A warehouse robot's battery, 310 mm wide, 190 long and 14.5 kg, stands on a 3 mm steel floor under two straps, and needs something on each side to keep it from creeping sideways, with about 1 mm of play. Measured from the battery's side, the floor is solid for 17 mm before a caster's opening begins; it may be slotted, and it is painted after its chassis is welded. Reckon with a sideways knock of 150 N, and with a technician who lifts the battery over the part by hand; 800 are needed a year.

A low upright plate is enough, since the straps already hold the battery down. It is laser-cut from 5 mm S355, which welds to the steel floor and is coated with it.

With 1 mm of play the plate's outer face lies 6 mm from the battery, so 11 mm of floor remain outside it for the weld. It stands 30 mm high: enough to catch the case, and low enough to lift the battery over. If the whole 150 N acts at the top edge, the foot sees 150 x 30 = 4500 N mm on a section of 80 x 5² / 6 = 333 mm³, or 14 MPa.

A tab 20 mm long drops into a slot in the floor and sets the plate's place without a jig. It is as deep as the floor is thick, so nothing stands out below. The two upper corners have a radius of 10, so that the battery and hands don't catch on them.

CAD program (FreeCAD, mm):

```python
"""Battery stop, drawn lying flat: x runs along the battery's side, y is the height above the ground, with the floor's top at 28, and z is the thickness."""

import FreeCAD as App
import Part
from FreeCAD import Vector

CLEARANCE = 25
FLOOR_T = 3
WEB_T = 5
FLOOR_Z = CLEARANCE + FLOOR_T
TAB = 20
BATTERY_STOP = (80, 30)


def tabs(places):
    return [Part.makeBox(TAB, 2 * FLOOR_T, WEB_T, Vector(u - TAB / 2, FLOOR_Z - FLOOR_T, 0))
            for u in places]


length, height = BATTERY_STOP
p = Part.makeBox(length, height, WEB_T, Vector(-length / 2, FLOOR_Z, 0))
corners = [e for e in p.Edges
           if abs(e.Length - WEB_T) < 0.01 and e.CenterOfMass.y > FLOOR_Z + height - 0.01]
p = p.makeFillet(10, corners)
p = p.fuse(tabs([0])).removeSplitter()

result = p
Part.show(result)
```
